- Carries and rolls a welding robot's forearm; a 28 mm torch hose runs through it with slack.
- Datum: front face, where the forearm bolts on: 94 mm register, ten M8 on a 76 mm circle, one 6 mm dowel on that circle.
- Behind the face, in mm: lip seal for a 90 shaft at 198–210; bearing 80 x 100 at 213–223; gear, 70 bore, at 226–264, keyed 8 x 7 x 24; nut M65 x 2 at 264–278; bearing 60 x 78 at 327–337; preload nut M60 x 2 at 337–351; lip seal for a 56 shaft at 353–361.
- All of these slide on from the rear.
- A cable sleeve lies beside the shaft 158 behind the face; stay inside 33 mm radius there.
- Loads: 190 N·m bending at the front bearing, 170 N·m peak torque, 1.5 kN preload.
- 400 a year.

Everything slides on from the rear, so the diameters step down from front to back: 90 for the seal, 80 and 70, the M65 thread, 60 and 56. The bore is 50 mm throughout, which leaves the hose 22 mm of slack. The shaft is 363 mm long.

Between forearm flange and seal the body is 62 mm thick, which clears the cable sleeve. There 190 N·m gives 190,000 / 13,500 mm³ = 14 MPa. The walls thin to 3 mm under the rear seal, beyond both bearings, where no bending is left.

The front flange is 16 mm thick and tapped right through, so the M8 screws get their full grip.

I choose 42CrMo4 for the threads, the seal tracks and the keyseat, which leaves 5.8 mm of wall. It is turned from hollow bar, which saves boring out most of the steel. The bearing and gear seats and both seal tracks are ground last, the tracks by plunging, since the spiral that turning leaves would carry oil past the lips. Reliefs beside the threads give the tools room to run out.

CAD program (FreeCAD, mm):

```python
"""Hollow shaft. Its axis is z, which points to the rear; the front face lies at z = -402, so a place's distance behind that face is z + 402."""

import FreeCAD as App
import Part
from FreeCAD import Vector
import math


def polar(radius, angle, centre=(0, 0)):
    return centre[0] + radius * math.cos(math.radians(angle)), centre[1] + radius * math.sin(math.radians(angle))


def circle(diameter, count, start=0, centre=(0, 0)):
    return [polar(diameter / 2, start + 360 * k / count, centre) for k in range(count)]


def pilot(d):
    """The radius of a spigot that centres in a bore of that diameter."""
    return (d - PILOT_PLAY) / 2


KEY = {70: (8, 7)}  # shaft: width, height; the hollow shafts take low keys
PLAY, PILOT_PLAY, TIGHT = 0.04, 0.12, 0.04  # on diameters; journals drawn at their bearing's size are ground to k5
DOWEL = (6, 16)
GEARBOX_FLOOR = -78
REAR_BOSS_FACE = -41
REAR_BEARING = (60, 78, 10)
SEAL_56 = (56, 85, 8)
FRONT_BEARING_SEAT = -189
REAR_BEARING_SEAT = -75
PRELOAD_NUT = (60, 80, 14)
PRELOAD_FACE = REAR_BEARING_SEAT + REAR_BEARING[2]
HOSE_BORE = 50
SHAFT_4_END = -402
SHAFT_4_FLANGE = 94
GEAR_COVER_BOSS = -204
SHAFT_4 = [(HOSE_BORE / 2, SHAFT_4_END, 1), (pilot(SHAFT_4_FLANGE), SHAFT_4_END, 0.5), (pilot(SHAFT_4_FLANGE), -386, 0.5), (31, -386), (31, GEAR_COVER_BOSS), (45, GEAR_COVER_BOSS), (45, FRONT_BEARING_SEAT - 2, 1), (42.5, FRONT_BEARING_SEAT - 2),
           (42.5, FRONT_BEARING_SEAT), (40, FRONT_BEARING_SEAT), (40, -176, 0.5), (35 + TIGHT / 4, -176), (35 + TIGHT / 4, -143, 0.5), (31, -143), (31, -139), (32.5, -139), (32.5, -123.3),
           (31.2, -122), (31.2, GEARBOX_FLOOR), (30 + TIGHT / 8, GEARBOX_FLOOR), (30 + TIGHT / 8, PRELOAD_FACE - 1, 0.5), (28.6, PRELOAD_FACE - 1), (28.6, PRELOAD_FACE + 3), (PRELOAD_NUT[0] / 2 - PLAY / 2, PRELOAD_FACE + 3),
           (PRELOAD_NUT[0] / 2 - PLAY / 2, -52), (SEAL_56[0] / 2, -50), (SEAL_56[0] / 2, REAR_BOSS_FACE + 2, 1), (HOSE_BORE / 2, REAR_BOSS_FACE + 2, 1)]
SHAFT_4_KEY = (-172, -148)
RING_SCREWS = (8, circle(76, 10, 18))
RING_DOWEL = (DOWEL[0], [(-38, 0)])  # it clocks the forearm


def chamfered(profile):
    """The points of a turned profile with its chamfers cut."""
    points = []
    for before, corner, after in zip(profile[-1:] + profile[:-1], profile, profile[1:] + profile[:1]):
        here = Vector(corner[0], 0, corner[1])
        if corner[2:]:
            points += [here + (Vector(n[0], 0, n[1]) - here).normalize() * corner[2] for n in (before, after)]
        else:
            points.append(here)
    return points


def turned(profile):
    points = chamfered(profile)
    face = Part.Face(Part.makePolygon(points + points[:1]))
    return face.revolve(Vector(0, 0, 0), Vector(0, 0, 1), 360)


def key_top(shaft):
    return shaft / 2 + 0.4 * KEY[shaft][1]


def key_shape(shaft, span):
    """A round-ended key on the +x side of a shaft, or its seat."""
    width, height = KEY[shaft]
    x, r = key_top(shaft) - height, width / 2
    low, high = span[0] + r, span[1] - r
    wire = Part.Wire([
        Part.LineSegment(Vector(x, r, low), Vector(x, r, high)).toShape(),
        Part.Arc(Vector(x, r, high), Vector(x, 0, span[1]), Vector(x, -r, high)).toShape(),
        Part.LineSegment(Vector(x, -r, high), Vector(x, -r, low)).toShape(),
        Part.Arc(Vector(x, -r, low), Vector(x, 0, span[0]), Vector(x, r, low)).toShape(),
    ])
    return Part.Face(wire).extrude(Vector(height, 0, 0))


def flange_holes(d, points):
    """Holes through the front flange, 16 thick."""
    return [Part.makeCylinder(d / 2, 16 + 1, Vector(x, y, SHAFT_4_END - 0.5)) for x, y in points]


shaft = turned(SHAFT_4)
shaft = shaft.cut(key_shape(70, SHAFT_4_KEY))
for hole in flange_holes(*RING_SCREWS) + flange_holes(*RING_DOWEL):
    shaft = shaft.cut(hole)

result = shaft
Part.show(result)
```
